This part carries a work light's tilting head on its base. The datum is the base bolt's axis, M6, at the part's underside. It turns there on a 34 mm nylon washer, under a 12 mm steel washer. The tilt axis runs sideways, 68.5 mm up and 3 mm forward. Each side of the head ends in a 15 mm bearing flange, 58.5 mm from the centre, with a collar 8.1 mm across and 2.2 mm long to press into this part. Clamping is 290 N a side. The head's rear end reaches 61.5 mm behind the axis and is 36 mm high; it swings down into this part when the beam is aimed up, which must be possible to at least 70 degrees. The handle can be pulled upward with 150 N while the base is held. Outdoors; 20,000 a year.

A U of 2.5 mm mild steel strip does this in one piece, from a progressive die, then powder coated. The pull puts 75 N on each arm, 59.75 mm from the bolt. A flat 24 mm strip would reach about 247 MPa at the bolt hole and yield, so a lip 76 mm long and 14.5 mm high is bent up along the front. Where the lip ends, the strip taken as flat sees 75 × 21.75 / 25 = 65 MPa. Two raised beads stiffen the floor and stop 5 mm short of the arm bends.

The lip also stops the head, at 82.5 degrees up. The arms narrow to 18 mm, which moves their centre 3 mm forward to the tilt axis, and end in a round top. Their 8 mm holes grip the collars, and the strip is thicker than the collars are long, so the clamp acts on steel.

The part in CadQuery (millimetres):

```python
"""Bracket."""

import cadquery as cq

PIVOT_HEIGHT = 91
PIVOT_FACE = 56.5
STRIP_T, ARM_W, SPAN_W, ARM_BEND, WIDE_TOP, NARROW_FOOT = 2.5, 18, 24, 7, 13, 20
LIP_L, LIP_H, LIP_OUT, LIP_BEND, LIP_R = 76, 14.5, 6.5, 2.5, 4
BEAD_X, BEAD_L, BEAD_W, BEAD_H = 29, 32, 3, 1.5
FRICTION_T = 2
ARM_HOLE = 8
ARM_INSIDE = PIVOT_FACE + FRICTION_T
SWIVEL_Y = (SPAN_W - ARM_W) / 2
BASE_TOP = 22
SWIVEL_WASHER_T = 0.5
BRACKET_Z = BASE_TOP + SWIVEL_WASHER_T
ARM_L = PIVOT_HEIGHT - BRACKET_Z
CLEARANCE = {3: 3.4, 4: 4.5, 6: 6.6}

front, outside = -SPAN_W / 2, ARM_INSIDE + STRIP_T

# The U, then the outline of its arms
inside = (
    cq.Workplane("XY", origin=(0, 0, STRIP_T))
    .box(2 * ARM_INSIDE, 2 * SPAN_W, 2 * ARM_L, centered=(True, True, False))
    .edges("|Y and <Z")
    .fillet(ARM_BEND)
)
bracket = (
    cq.Workplane("XY")
    .box(2 * outside, SPAN_W, 2 * ARM_L, centered=(True, True, False))
    .edges("|Y and <Z")
    .fillet(ARM_BEND + STRIP_T)
    .cut(inside)
)
arm = (
    cq.Workplane("YZ")
    .moveTo(front, 0)
    .lineTo(-front, 0)
    .lineTo(-front, WIDE_TOP)
    .lineTo(front + ARM_W, NARROW_FOOT)
    .lineTo(front + ARM_W, ARM_L)
    .threePointArc((-SWIVEL_Y, ARM_L + ARM_W / 2), (front, ARM_L))
    .close()
    .moveTo(-SWIVEL_Y, ARM_L)
    .circle(ARM_HOLE / 2)
    .extrude(outside, both=True)
    .edges("|X")
    .edges(cq.selectors.BoxSelector((-1, 0, WIDE_TOP - 1), (1, SPAN_W, NARROW_FOOT + 1)))
    .fillet(4)
)
bracket = bracket.intersect(arm)

# Front lip
lip_face = front - LIP_OUT
lip = (
    cq.Workplane("YZ")
    .polyline([
        (0, 0),
        (lip_face, 0),
        (lip_face, LIP_H),
        (lip_face + STRIP_T, LIP_H),
        (lip_face + STRIP_T, STRIP_T),
        (0, STRIP_T),
    ])
    .close()
    .extrude(LIP_L / 2, both=True)
    .edges("|X and <Y and <Z")
    .fillet(LIP_BEND + STRIP_T)
    .edges(cq.selectors.NearestToPointSelector((0, lip_face + STRIP_T, STRIP_T)))
    .fillet(LIP_BEND)
    .edges("|Y and >Z")
    .fillet(LIP_R)
)
bracket = bracket.union(lip)

# Two stiffening beads and the bolt hole
bead = (
    cq.Sketch()
    .rect(BEAD_L + 2 * BEAD_H, BEAD_W + 2 * BEAD_H)
    .vertices()
    .fillet(BEAD_W / 2 + BEAD_H - 0.1)
)
beads = (
    cq.Workplane("XY")
    .placeSketch(
        bead.moved(cq.Location(cq.Vector(-BEAD_X, 0, 0))),
        bead.moved(cq.Location(cq.Vector(BEAD_X, 0, 0))),
    )
    .extrude(BEAD_H, taper=45)
)
bolt_hole = cq.Workplane("XY").circle(CLEARANCE[6] / 2).extrude(STRIP_T)

result = bracket.union(beads.translate((0, 0, STRIP_T))).cut(beads).cut(bolt_hole)
```
